- Keeps four servos, 18 g each, from lifting out of their seats in a robot hand's palm. The seats take the drive forces along the palm.
- Datum: the plane of three servos' front faces; x across the palm, z along it.
- Those three, each 23 x 20 mm in plan, are centred at (7.8, 144), (-27.4, 126.2) and (-12, 104.3).
- The fourth lies 4.1 mm behind the plane, over x -20.5 to 2.5 and up to z = 89.5.
- Posts end in the plane at (-20, 145), (13, 156) and (-2.5, 93), with pilot holes for 2 mm screws.
- Two moving straps, 2.5 mm wide, pass up to 1.3 mm in front of the plane. One runs along z at x = 7.3. The other crosses (-13.4, 144.5) and leans 14° from z, its lower end toward +x. Nothing may rub them.
- The palm's cover leaves 3.5 mm free in front of the plane.
- 20 a year.

Four servos and three posts lie scattered, so one branched strip joins them: bars 7 mm wide and 3 mm thick, which fit the 3.5 mm of room. One branch crosses the two servos on the left and goes on to the fourth; the other crosses the servo on the right.

The fourth servo lies deeper. A 6 mm stud, 4.1 mm long, reaches down to it at (-6, 85).

Where the straps pass, grooves 5 mm wide and 1.8 mm deep leave 0.5 mm in front of the strap and 1.2 mm of bar. That is thin, but the bar carries only the servos' weight and knocks. At its sides the leaning strap has about 0.3 mm.

The grooves run up to z = 160, past the top of the bars. If they ended at z = 150, the strap at x = 7.3 would rub just above: the bar to (13, 156) reaches in to x = 8.45 there, and the strap's edge is at 8.55. The groove's side at x = 9.8 leaves that edge 1.25 mm.

Screw heads are sunk 1.7 mm, which keeps each head inside the bar. The part is printed solid in PLA on its flat front face, with stud and grooves upward. Only the three screw recesses open downward: their roofs overhang 1 mm all round the hole, and need support.

CAD program (CadQuery, mm):

```python
"""Servo retainer. Holds the four finger servos in their seats, and lets the middle and ring fingers' straps past them.
The plane of the three servos' front faces is at y = -14.1, and -y points to the palm's cover."""

import math

import cadquery as cq

TAPPER = 2
SCREW_HOLES = {TAPPER: (4.4, 2.3, 1.6)}
SERVO_W = 20
FINGERS = {"index": (29.4, 172.3, 9.5), "middle": (7.3, 179.5, 0), "ring": (-17.5, 168.5, -6), "little": (-41.5, 151, -16)}  # knuckle x, z, splay
SERVO_FRONT = -14.1
RETAINER_T = 3
RETAINER_W = 7
RETAINER_SINK = 1.7
GROOVE, GROOVE_X = (5, 1.8, (138, 160)), (FINGERS["middle"][0], -13.4)  # for the middle and ring fingers' straps: width, depth, z
RETAINER_SCREWS = [(-20, 145), (13, 156), (-2.5, 93)]
RETAINER_BARS = [[(-20, 145), (-24, 128), (-13, 104), (-2.5, 93), (-6, 85)], [(-20, 145), (11, 144), (13, 156)]]

part = cq.Workplane("XZ", origin=(0, SERVO_FRONT, 0))
for bar in RETAINER_BARS:
    for a, b in zip(bar, bar[1:]):
        angle = math.degrees(math.atan2(b[1] - a[1], b[0] - a[0]))
        part = (
            part.moveTo((a[0] + b[0]) / 2, (a[1] + b[1]) / 2)
            .slot2D(math.dist(a, b) + RETAINER_W, RETAINER_W, angle)
            .extrude(RETAINER_T)
        )

x, z = RETAINER_BARS[0][-1]
part = part.moveTo(x, z).circle((RETAINER_W - 1) / 2).extrude(SERVO_FRONT + SERVO_W / 2)

wide, deep, span = GROOVE
part = (
    part.pushPoints([(x, sum(span) / 2) for x in GROOVE_X])
    .rect(wide, span[1] - span[0])
    .cutBlind(deep)
)

recess, clear, _ = SCREW_HOLES[TAPPER]
result = (
    part.copyWorkplane(cq.Workplane("XZ", origin=(0, SERVO_FRONT - RETAINER_T, 0)))
    .pushPoints(RETAINER_SCREWS)
    .cboreHole(clear, recess, RETAINER_SINK)
)
```
